A motor can, 110 mm across with a flat at x = −55.75, needs its back closed. The closure also holds the shaft's tail and the driver board, and cools both board and motor. Depths run rearwards from the joint with the can, in mm.
- Can: four M3 threads at (±34.2, ±37.8); two 3 mm dowels at (0, ±51), standing out 3.
- Tail bearing: 24 outside, 5 wide, depth 9.4 to 14.4. A spring washer, 1.3 high, pushes it forwards, so it must slide. The turning shaft, 15 across, runs on through it to depth 18.3.
- Board: 91.6 across, rear face at 8.2; M2.5 screws at (±34.6, ±21) and (0, ±37.8). A tab, 13 wide, runs out to x = −52.6. The motor's leads are soldered through the board at x = −38, y −2.1 to 3.3.
- Hot areas, 16 × 9, at (−17, 27), (13, 27) and (−13, −27), cooled through soft pads 1 thick, squeezed by 0.2.
- Socket, 13 wide, facing −x at y = 0.
- Side cover: 15 wide, down to depth 13.7; seat at x = −54.25, two M1.6 at y ±5.3, depth 11.5.
- Air must pass through. Dry indoor use. 200 a year.

The bearing has to line up with the can, so the board room, bearing seat and dowel holes are milled in one set-up, from 6061-T6 plate. The seat is 24.02 mm, which lets the bearing slide under its spring. The dowel holes are reamed to 3.02 mm.

The room is 92.8 mm across, 0.6 mm clear of the board, and its floor lies 10 mm below the joint. Posts 1.8 mm high carry the board at its screws. Under the hot areas, lands 1 mm high leave 0.8 mm for the squeezed pads.

Outside, 2 mm fins stand 6 mm high at 8.4 mm pitch on a 3 mm floor. The board screws lie midway between fins, so their holes run out into the grooves. Eight slots, 3.2 mm wide, open between the fins for air. The M3 heads sit in 8 mm deep counterbores. A bay towards −x takes the socket.

The model, in CadQuery:

```python
"""Rear cover: z = 0 on the tips of its fins and z = 19 at the joint with the can, so a depth below the joint is 19 - z."""

import cadquery as cq
from math import acos, asin, cos, degrees, hypot, radians, sin, sqrt, tan

SLIP = 0.02  # on the diameter, where a part slides home
LEAD_IN = 0.3
M1_6, M2_5, M3, M4 = 1.6, 2.5, 3, 4
CORE = {M1_6: 1.25, M2_5: 2.05, M3: 2.5, M4: 3.3}
CLEAR = {M1_6: 2, M2_5: 2.7, M3: 3.4}
DRILL_POINT = 140
REAM_STOCK = 0.2
REAM_RUNOUT = 0.6
END_OD = 24
TAIL_SEAT = END_OD + SLIP
CAN_D = 110
CAN_EDGE_R = 4
FIN_T, FIN_PITCH, FINS = 2, 8.4, 11
FIN_CORNER_R, FIN_ROOT_R, FIN_TIP_R = 2, 1, 0.5
FIN_FIELD = 120  # the grooves between the fins run out past the rim
SPINE_X = -55.75  # flat face of the spine that holds the side cover
SPINE_W = 2 * FIN_PITCH + FIN_T
SPINE_BLEND_R = 10
CAVITY_D = 96
RIM_PCD = 102  # cover screws and dowels
RIM_DOWEL_D = 3
COVER_DOWEL_HOLE, COVER_DOWEL_DEPTH = RIM_DOWEL_D + SLIP, 3.5  # reamed: the two dowels centre the cover and its bearing
COVER_H = 19
REAR_FIN_H, REAR_HOLE_D, REAR_HOLE_EDGE = 6, 16, 0.5
REAR_HUB_D = 42
REAR_SPINE_X = -48.5
COVER_FLOOR, COVER_BORE, TAIL_LEAD_IN = 9, 92.8, 0.7
TAIL_FLOOR = 3.3  # with room for the wave washer
COVER_SCREW_SEAT = 8
COVER_CBORE_D = 6
VENT_W, VENT_IN_R, VENT_OUT_R, VENT_ROWS = 3.2, 24.5, 42.7, 2
SOCKET_BAY_W = 14
TAB_REST_X, TAB_REST_L, TAB_REST_W = -48.5, 8, 5
SOLDER_RELIEF_X, SOLDER_RELIEF_L, SOLDER_RELIEF_DEPTH = -39.5, 7, 2
POST_D = 5.4  # under the board's screws
POCKET_R = 1.6  # smallest inside corner
SIDE_W, SIDE_T, SIDE_R, SIDE_GAP = 15, 1.5, 2.2, 0.2
SIDE_LOW, SIDE_SHOULDER, SIDE_TOP, SIDE_TOP_W = 5.3, 53.3, 55.2, 7  # what lies above z = 19 is on the can
SIDE_SCREW_Y = 5.3
SIDE_SCREW_LOW = 7.5
SIDE_THREAD, SIDE_DEPTH = 3.9, 4.5
BOARD_Z = 10.8
BOARD_SCREW_PCD = 81
BRIDGES = [(-17, 27), (13, 27), (-13, -27)]  # the middle of each pair of MOSFETs
PAD_L, PAD_W, PAD_T, PAD_SQUEEZE = 16, 9, 1, 0.2
Z_LAND = BOARD_Z - PAD_T + PAD_SQUEEZE
SIDE_SEAT_X = SPINE_X + SIDE_T


def polar(r, angle):
    return r * cos(radians(angle)), r * sin(radians(angle))


def circle_of(pcd, count, start=0):
    return [polar(pcd / 2, start + 360 * k / count) for k in range(count)]


def four_on(pcd, y):
    """The four points of a circle that lie y from the x axis."""
    x = sqrt((pcd / 2) ** 2 - y**2)
    return [(x, y), (-x, y), (-x, -y), (x, -y)]


def groove_y(row):
    """The middle of a groove between two fins, counted from the axis."""
    return (row - 0.5) * FIN_PITCH


RIM_SCREWS = four_on(RIM_PCD, groove_y(5))
RIM_DOWELS = circle_of(RIM_PCD, 2, 90)
BOARD_SCREWS = four_on(BOARD_SCREW_PCD, groove_y(3)) + [(0, groove_y(5)), (0, -groove_y(5))]


def level(z):
    return cq.Workplane("XY", origin=(0, 0, z))


def turned(points):
    """Revolves (diameter, z) corners about the z axis."""
    return cq.Workplane("XZ").polyline([(d / 2, z) for d, z in points]).close().revolve(360, (0, 0), (0, 1))


def blind_hole(d, depth, core, core_depth, mouth=0.2, point=DRILL_POINT):
    """What a tapped or reamed hole takes away, from z = 0 down."""
    tip = core_depth + core / 2 / tan(radians(point / 2))
    return turned([(0, 0), (d + 2 * mouth, 0), (d, -mouth), (d, -depth), (core, -depth), (core, -core_depth), (0, -round(tip, 3))])


def tapped(size, thread, depth, **words):
    return blind_hole(size, thread, CORE[size], depth, **words)


def reamed(d, depth, **words):
    return blind_hole(d, depth, round(d - REAM_STOCK, 1), depth + REAM_RUNOUT, **words)


def side_plane(x):
    """Faces out of the spine; its sketch axes are -y and z."""
    return cq.Plane(origin=(x, 0, 0), xDir=(0, -1, 0), normal=(-1, 0, 0))


def can_outline():
    """The can's circle with the flat spine blended into it."""
    r, reach = CAN_D / 2, hypot(SPINE_X, SPINE_W / 2)
    centre = r + SPINE_BLEND_R
    angle = degrees(asin(SPINE_W / 2 / reach) + acos((centre**2 + reach**2 - SPINE_BLEND_R**2) / (2 * centre * reach)))
    upper, lower = polar(r, 180 - angle), polar(r, 180 + angle)
    return (
        cq.Workplane("XY")
        .moveTo(*lower)
        .threePointArc((r, 0), upper)
        .radiusArc((SPINE_X, SPINE_W / 2), SPINE_BLEND_R)
        .lineTo(SPINE_X, -SPINE_W / 2)
        .radiusArc(lower, SPINE_BLEND_R)
        .close()
    )


def rear_grooves():
    """The grooves between the straight fins, less the hub and the spine."""
    fins = level(0).rarray(1, FIN_PITCH, 1, FINS).rect(FIN_FIELD, FIN_T).extrude(REAR_FIN_H)
    hub = level(0).circle(REAR_HUB_D / 2).extrude(REAR_FIN_H)
    spine = level(0).center(REAR_SPINE_X - FIN_FIELD / 2, 0).rect(FIN_FIELD, SPINE_W).extrude(REAR_FIN_H)
    return (
        level(0)
        .rect(FIN_FIELD, FIN_FIELD)
        .extrude(REAR_FIN_H)
        .cut(fins)
        .cut(hub)
        .cut(spine)
        .edges("|Z")
        .fillet(FIN_CORNER_R)
        .faces(">Z")
        .edges()
        .fillet(FIN_ROOT_R)
    )


def finned_blank(grooves, height):
    """An oversize plate from z = 0 to height, grooved from below."""
    blank = level(0).rect(FIN_FIELD + 10, FIN_FIELD + 10).extrude(height).cut(grooves)
    face = blank.faces("<Z").val()
    return blank.newObject([e for w in face.innerWires() for e in w.Edges()]).fillet(FIN_TIP_R)


def side_recess():
    """The seat of the side cover, with a gap all round."""
    half = [(SIDE_W / 2, SIDE_LOW), (SIDE_W / 2, SIDE_SHOULDER), (SIDE_TOP_W / 2, SIDE_TOP)]
    return (
        cq.Workplane(side_plane(SIDE_SEAT_X))
        .polyline(half + [(-y, z) for y, z in reversed(half)])
        .close()
        .offset2D(SIDE_GAP, "intersection")
        .extrude(5)
        .edges("|X")
        .fillet(SIDE_R + SIDE_GAP)
    )


def cover_room():
    """The room for the board, with the bay for its socket."""
    bay = level(COVER_FLOOR).center(-FIN_FIELD / 4, 0).rect(FIN_FIELD / 2, SOCKET_BAY_W).extrude(COVER_H)
    return level(COVER_FLOOR).circle(COVER_BORE / 2).extrude(COVER_H).union(bay)


bevel = (CAVITY_D - COVER_BORE) / 2
can = can_outline().extrude(COVER_H).faces("<Z").edges().fillet(CAN_EDGE_R)
cover = finned_blank(rear_grooves(), COVER_H).intersect(can)
cover = cover.cut(cover_room())
cover = cover.cut(turned([(0, COVER_H - bevel), (COVER_BORE, COVER_H - bevel), (CAVITY_D, COVER_H), (0, COVER_H)]))

# what the board lies on: a post under each screw, and a rest under its tab
cover = cover.union(level(COVER_FLOOR).pushPoints(BOARD_SCREWS).circle(POST_D / 2).extrude(BOARD_Z - COVER_FLOOR))
cover = cover.union(
    level(COVER_FLOOR)
    .center(TAB_REST_X, 0)
    .rect(TAB_REST_L, TAB_REST_W)
    .extrude(BOARD_Z - COVER_FLOOR)
    .edges("|Z")
    .fillet(1)
)

# lands that take the bridges' heat
cover = cover.union(
    level(COVER_FLOOR).pushPoints(BRIDGES).rect(PAD_L, PAD_W).extrude(Z_LAND - COVER_FLOOR).edges("|Z").fillet(1.5)
)

# solder relief
cover = cover.cut(
    level(COVER_FLOOR)
    .center(SOLDER_RELIEF_X, 0)
    .rect(SOLDER_RELIEF_L, FIN_PITCH + 2)
    .extrude(-SOLDER_RELIEF_DEPTH)
    .edges("|Z")
    .fillet(POCKET_R)
)

# vents
for row in range(VENT_ROWS):
    y = groove_y(row + 1)
    x0, x1 = (sqrt(r**2 - y**2) for r in (VENT_IN_R, VENT_OUT_R))
    cover = cover.cut(
        level(COVER_FLOOR)
        .rarray(x0 + x1, 2 * y, 2, 2)
        .slot2D(x1 - x0 + VENT_W, VENT_W)
        .extrude(REAR_FIN_H - COVER_FLOOR - FIN_ROOT_R)
    )

# tail bearing seat
cover = cover.cut(
    turned([(0, 0), (REAR_HOLE_D + 2 * REAR_HOLE_EDGE, 0), (REAR_HOLE_D, REAR_HOLE_EDGE), (REAR_HOLE_D, TAIL_FLOOR), (TAIL_SEAT, TAIL_FLOOR), (TAIL_SEAT, COVER_FLOOR - TAIL_LEAD_IN),
            (TAIL_SEAT + 2 * TAIL_LEAD_IN, COVER_FLOOR), (0, COVER_FLOOR)])
)
cover = cover.cut(side_recess())

# screws and dowels
cover = cover.cut(level(0).pushPoints(RIM_SCREWS).circle(COVER_CBORE_D / 2).extrude(COVER_SCREW_SEAT))
cover = cover.cut(level(0).pushPoints(RIM_SCREWS).circle(CLEAR[M3] / 2).extrude(COVER_H))
cover = cover.cut(level(REAR_FIN_H).pushPoints(BOARD_SCREWS).circle(M2_5 / 2).extrude(BOARD_Z - REAR_FIN_H))
dowel_hole = reamed(COVER_DOWEL_HOLE, COVER_DOWEL_DEPTH, mouth=LEAD_IN).val()
cover = cover.cut(level(COVER_H).pushPoints(RIM_DOWELS).eachpoint(lambda loc: dowel_hole.moved(loc), True))
side_hole = tapped(M1_6, SIDE_THREAD, SIDE_DEPTH, mouth=0.1).val()
cover = cover.cut(
    cq.Workplane(side_plane(SIDE_SEAT_X))
    .pushPoints([(-SIDE_SCREW_Y, SIDE_SCREW_LOW), (SIDE_SCREW_Y, SIDE_SCREW_LOW)])
    .eachpoint(lambda loc: side_hole.moved(loc), True)
)

result = cover
```
